Where a supply pipe leaves the tiles behind a shower valve, a cover must hide the hole. It is pushed over the coupling nut and back against the wall.

Distances are from the wall face:
1. The nut's round tail is 22.3 mm in diameter and starts at 2 mm. Its hexagon starts at 7.3 mm.
2. An O-ring (20 mm bore, 1.5 mm cord) sits in the tail, centred at 4 mm. It is the only thing that holds the cover.
3. Tightening the nut moves tail and O-ring up to 1.8 mm further from the wall; the cover must stay put and still be gripped.
4. Hide a hole of up to 28 mm.
5. It is in plain sight, splashed daily and wiped with household cleaners. 40,000 a year.

The O-ring's grip depends on the bore, so that size comes first. At 22.5 mm it leaves 1.25 mm for the 1.5 mm cord, a squeeze of 17%, and slides freely on the 22.3 mm tail.

I turn the piece from C360 brass tube and chrome it. A pressing would use less metal, but turning holds the bore directly and needs no press tool.

The length is 7 mm, just short of the hexagon. When the nut has moved its 1.8 mm, the O-ring's centre is at 5.8 mm and the cord is still inside the bore. A 0.3 mm chamfer at the front edge leads the bore over the ring.

The rim is 31.5 mm across, which covers a 28 mm hole with 1.75 mm to spare all round. It is 2 mm thick. In front of it the cover steps in and ends in a rounded shoulder.

The model, in OpenSCAD:

```openscad
// Rose.

$fn = 96;

SEAL_BORE = 22.5;
ROSE_D = 31.5;
ROSE_RIM = 2;
ROSE_L = 7;

BASE_R = (ROSE_D - 2.5) / 2;  // foot of the tapered body
TOP_R = (ROSE_D - 3.5) / 2;   // top of the tapered body, before rounding
RIM_FILLET = 1;
TOP_FILLET = 2.2;
BORE_CHAMFER = 0.3;

// slope of the body wall, and the centre of the arc tangent to wall and top
draft = atan2(BASE_R - TOP_R, ROSE_L - ROSE_RIM);
top_arc_x = TOP_R - TOP_FILLET * tan((90 - draft) / 2);

function arc(centre, r, from, to, steps = 24) = [
    for (i = [0 : steps])
        let (a = from + (to - from) * i / steps)
            centre + r * [cos(a), sin(a)]
];

module profile() {
    polygon(concat(
        [
            [SEAL_BORE / 2, 0],
            [ROSE_D / 2, 0]
        ],
        arc([ROSE_D / 2 - RIM_FILLET, ROSE_RIM - RIM_FILLET], RIM_FILLET, 0, 90),
        [[BASE_R, ROSE_RIM]],
        arc([top_arc_x, ROSE_L - TOP_FILLET], TOP_FILLET, draft, 90),
        [
            [SEAL_BORE / 2 + BORE_CHAMFER, ROSE_L],
            [SEAL_BORE / 2, ROSE_L - BORE_CHAMFER]
        ]
    ));
}

module rose() {
    rotate_extrude()
        profile();
}

rose();
```
